Twelve coils sit on the teeth of a small motor's stator. At the front end of the stack, something must keep their wire off the steel edges and hold them out of the rotor's way.

Datum: the stack's front face and axis.
- Steel star: bore 21.2 mm; twelve teeth 2.8 mm wide, every 30°, ending at 16.48 mm radius; slot floors 11.4 mm from the axis.
- Coils: baked solid, pushed on from outside. Their inner bend has a radius of 0.4 mm and starts 1.8 mm above the face. Their ends rise to 4.7 mm and reach in to 11.4 mm radius. The tape round their sides also ends 1.8 mm above the face, and leaves an opening 2.83 mm wide for the tooth.
- Yoke ring: 33 mm bore, slid on along the axis after the coils.
- Rotor: 20.6 mm across.
- Potting resin: ends 5.5 mm above the face, but 5 mm above it within 14 mm radius.
- Front flange: its bearing hub, 19 mm inside and 27 mm outside, comes to 5.3 mm above the face.

The winding runs at 200 V and reaches 125 °C at its hot spot. The piece is glued on. 30,000 a year.

A ring with twelve saddles does both jobs in one moulding. Glass-filled PBT, grade V0, insulates at 200 V and stays stiff at 125 °C.

The ring fills the space between the 21.2 mm bore and the coils: 0.8 mm thick at its foot and 0.7 mm at the top, after draft. At 5 mm high it stands above the coil ends, lies level with the resin round it and stays 0.3 mm clear of the flange's hub.

Each saddle is 2.6 mm wide. In the taped coil's 2.83 mm opening, a saddle as wide as its tooth would have 0.015 mm a side, less than a moulding varies; this one has 0.115 mm. The tape stands between the wire and the 0.1 mm of tooth left bare at each side.

The crown is at 2.1 mm, and its long edges are rounded to the coil's 0.4 mm bend. The coil's inside lies at 1.8 + 0.4 = 2.2 mm. A crown at that height would leave the coil no play, the glue under the piece would lift it further, and a baked coil doesn't give. The 0.1 mm between them makes room for the glue.

The full-length saddles end at 16.3 mm, so their corners lie at √(16.3² + 1.3²) = 16.35 mm radius, 0.15 mm inside the yoke's bore, and a 0.8 mm bevel leads the yoke on. At 16.4 mm and the tooth's full width the corners would have 0.04 mm, less than a moulding of this size varies.

One saddle stops at 15.8 mm. The mould's gate is there, and the scar must not touch the yoke.

CAD program (build123d, mm):

```python
"""End insulator. A ring with a saddle on each tooth's end, over which the coil turns; z = 0 lies on the stack. The saddles' sloping ends lead the yoke on."""

from math import degrees, radians, tan
from build123d import *

SLOTS = 12
STATOR_BORE = 21.2
SADDLE_W = 2.6  # narrower than the tooth, for play in the taped coil
SLOT_TOP = 11.4
LINER_CUFF = 1.8
TURN_R = 0.4
CROWN_PLAY = 0.1  # under the coil, for the glue that lifts the piece
INSULATOR_H, SADDLE_END, SADDLE_LEAD, GATE_SUNK = 5, 16.3, 0.8, 0.5
TAB_W = 2
WIRING_T = 1
MOULD_DRAFT = 0.6
UP = (Align.CENTER, Align.CENTER, Align.MIN)


def slope(length, angle):
    return length * tan(radians(angle))


def half_section(*points):
    """A (radius, z) outline to revolve about z."""
    with BuildSketch(Plane.XZ) as s:
        Polygon(*points, align=None)
    return s.sketch


tabs = ()

bore, lean, crown = STATOR_BORE / 2, slope(INSULATOR_H, MOULD_DRAFT), LINER_CUFF + TURN_R - CROWN_PLAY
with BuildPart() as saddle:
    with BuildSketch(Plane.XZ):
        Polygon((bore + 0.3, 0), (SADDLE_END, 0), (SADDLE_END, crown - SADDLE_LEAD), (SADDLE_END - SADDLE_LEAD, crown), (bore + 0.3, crown), align=None)
    extrude(amount=SADDLE_W / 2, both=True)
    fillet(saddle.edges().filter_by(Axis.X).group_by(Axis.Z)[-1], TURN_R)
with BuildPart() as p:
    revolve(half_section((bore, 0), (SLOT_TOP, 0), (SLOT_TOP - lean, INSULATOR_H), (bore + lean, INSULATOR_H)), Axis.Z)
    with PolarLocations(0, SLOTS):
        add(saddle.part)
    with Locations((SADDLE_END, 0)):  # the gated saddle is shorter, so that its scar stays clear of the yoke
        Box(2 * GATE_SUNK, 2 * SADDLE_W, crown, align=UP, mode=Mode.SUBTRACT)
    for angle in tabs:
        with BuildSketch(Plane.XY.offset(INSULATOR_H)):
            with BuildLine():
                CenterArc((0, 0), (bore + SLOT_TOP) / 2, angle - degrees(TAB_W / (bore + SLOT_TOP)), 2 * degrees(TAB_W / (bore + SLOT_TOP)))
            trace(line_width=SLOT_TOP - bore - 2 * lean)
        extrude(amount=WIRING_T, dir=(0, 0, 1))

result = p.part
```
